Inside a floor robot's drive, a level motor shaft has to turn an upright spindle thirty times slower. This gear is the step between them, running greased on a fixed upright 2 mm steel pin at up to 2,000 rpm, with up to 13 mN m passing through it.

Measure from the point where the motor's axis crosses the pin's. The motor's pinion has 12 teeth of module 0.5, a tip radius of 3.55 mm, and lies between 13 and 18 mm from the pin. The spindle stands 21 mm from the pin, on the side square to the motor. Its 72-tooth gear fills heights 5.9 to 8.4 mm, above a 6 mm hub. The boss under our gear ends at −3.5 mm, and the ceiling is at 9.5 mm. From the ceiling a 2.5 mm peg hangs down to 5.3 mm, over the motor's pinion and 15.5 mm from the pin. Hand assembly can't set the motor's position along its shaft closely. One goes into each of 100,000 robots a year.

Thirty to one splits into 60:12 and 72:12, so this piece is a 60-tooth face gear with a 12-tooth pinion on top. A bevel pair would need the motor set exactly along its shaft. A face gear doesn't mind, because its 1.8 mm of teeth can meet the 5 mm pinion anywhere along its length.

The teeth lie between radii 14.6 and 16.4 mm. Further out such teeth become pointed, and further in they are undercut. They are 1 mm deep on a 1.4 mm disc, and overlap the motor's pinion by 0.85 mm.

Acetal slides well on steel and needs little grease. The 2.2 mm bore runs through a long hub, from −3.5 to 9.3 mm, because the push at the teeth acts 15.5 mm out. Over 12.8 mm of bore, 0.2 mm of play lets the teeth lift by only 0.24 mm. With the 0.2 mm gap under the ceiling that could grow to about 0.4 mm, but the peg over the motor's pinion stops the disc after 0.2 mm.

Both sets of teeth are moulded in one piece, so nothing can slip between them, and the shape draws straight from a two-part mould.

CAD program (CadQuery, mm):

```python
"""Crown gear. The roots of its face teeth lie on z = 0, which is 3.7 mm above the motor's axis.

CASE_SPLIT_Z (the motor's axis), CROWN_HUB_Z and CROWN_TOP are heights over the floor that the robot drives on.
"""

import math
import cadquery as cq

DRAFT = 0.7
PLAY = 0.2  # of a moulded running fit, on the diameter
LEAD_IN = 0.3
SHAFT_D = 2  # the steel pin
RUN_D = SHAFT_D + PLAY
MODULE, PRESSURE_ANGLE, SHIFT, BACKLASH = 0.5, 20, 0.25, 0.1  # pinions are shifted out
PINION_TEETH = 12
PINION_TIP_R = 3.55
CROWN_TIP, CROWN_ROOT, CROWN_T = 2.7, 3.7, 1.4  # a crown's tips and roots from its pinion's axis; its disc
CROWN_TEETH = 60
CROWN_FACE = (14.6, 16.4)
CASE_SPLIT_Z = 37.5
CROWN_HUB_D = 5.2
CROWN_HUB_Z = 34
CROWN_TOP = 46.8

PITCH_R = MODULE * PINION_TEETH / 2
BASE_R = PITCH_R * math.cos(math.radians(PRESSURE_ANGLE))


def lean(height, draft=DRAFT):
    """How far a drafted face leans over that height."""
    return abs(height) * math.tan(math.radians(draft))


def polar(r, angle):
    return r * math.cos(math.radians(angle)), r * math.sin(math.radians(angle))


def spin(profile):
    """Revolves (r, z) corners about the upright through the origin."""
    return cq.Workplane("XZ").polyline(profile).close().revolve(360, (0, 0), (0, 1))


def tooth_angle(r):
    """Half the angle that an involute pinion tooth fills at the radius r."""
    pressure = math.radians(PRESSURE_ANGLE)
    roll = math.acos(min(1, BASE_R / r))
    thick = MODULE * (math.pi / 2 + 2 * SHIFT * math.tan(pressure)) - BACKLASH / 2
    return thick / (2 * PITCH_R) + math.tan(pressure) - pressure - math.tan(roll) + roll


def spur(z0, z1):
    """A spur gear, one tooth of which points to +x."""
    root, tip = PITCH_R - MODULE * (1.25 - SHIFT), PINION_TIP_R
    middle = (BASE_R + tip) / 2

    def on(r, side, turn):
        return polar(r, side * math.degrees(tooth_angle(r)) + turn)

    outline = cq.Workplane("XY", origin=(0, 0, z0)).moveTo(*on(root, -1, 0))
    for k in range(PINION_TEETH):
        turn = 360 * k / PINION_TEETH
        if k > 0:
            outline = outline.lineTo(*on(root, -1, turn))
        outline = (
            outline.lineTo(*on(BASE_R, -1, turn))
            .threePointArc(on(middle, -1, turn), on(tip, -1, turn))
            .lineTo(*on(tip, 1, turn))
            .threePointArc(on(middle, 1, turn), on(BASE_R, 1, turn))
            .lineTo(*on(root, 1, turn))
        )
    return outline.close().extrude(z1 - z0)


def crown_teeth(teeth, face):
    """Face-gear teeth that hang under z = 0, with a gap toward +x."""
    sections = []
    for r in face:
        rolling = r * PINION_TEETH / teeth
        slope = math.tan(math.acos(BASE_R / rolling))
        thick = 2 * math.pi * r / teeth - 2 * rolling * tooth_angle(rolling) - BACKLASH
        root, tip = (thick / 2 + (depth - rolling) * slope for depth in (CROWN_ROOT, CROWN_TIP))
        low = CROWN_TIP - CROWN_ROOT
        corners = [(r, -root, 0), (r, -tip, low), (r, tip, low), (r, root, 0)]
        sections.append(cq.Wire.makePolygon([cq.Vector(*p) for p in corners], close=True))
    tooth = cq.Solid.makeLoft(sections)
    turns = [180 / teeth + 360 * k / teeth for k in range(teeth)]
    return cq.Workplane("XY").newObject([tooth.rotate(cq.Vector(0, 0, 0), cq.Vector(0, 0, 1), turn) for turn in turns])


zero = CASE_SPLIT_Z + CROWN_ROOT
bottom, top = CROWN_HUB_Z - zero, CROWN_TOP - zero

hub = spin([(0, 0), (CROWN_HUB_D / 2, 0), (CROWN_HUB_D / 2 - lean(bottom), bottom), (0, bottom)])

# Pin hole with a lead-in at the mouth
bore = spin([(0, bottom), (RUN_D / 2 + LEAD_IN, bottom), (RUN_D / 2, bottom + LEAD_IN), (RUN_D / 2, top), (0, top)])

result = (
    cq.Workplane("XY")
    .circle(CROWN_FACE[1] + 0.2)
    .extrude(CROWN_T)
    .union(crown_teeth(CROWN_TEETH, CROWN_FACE))
    .union(spur(CROWN_T, top))
    .union(hub)
    .cut(bore)
)
```
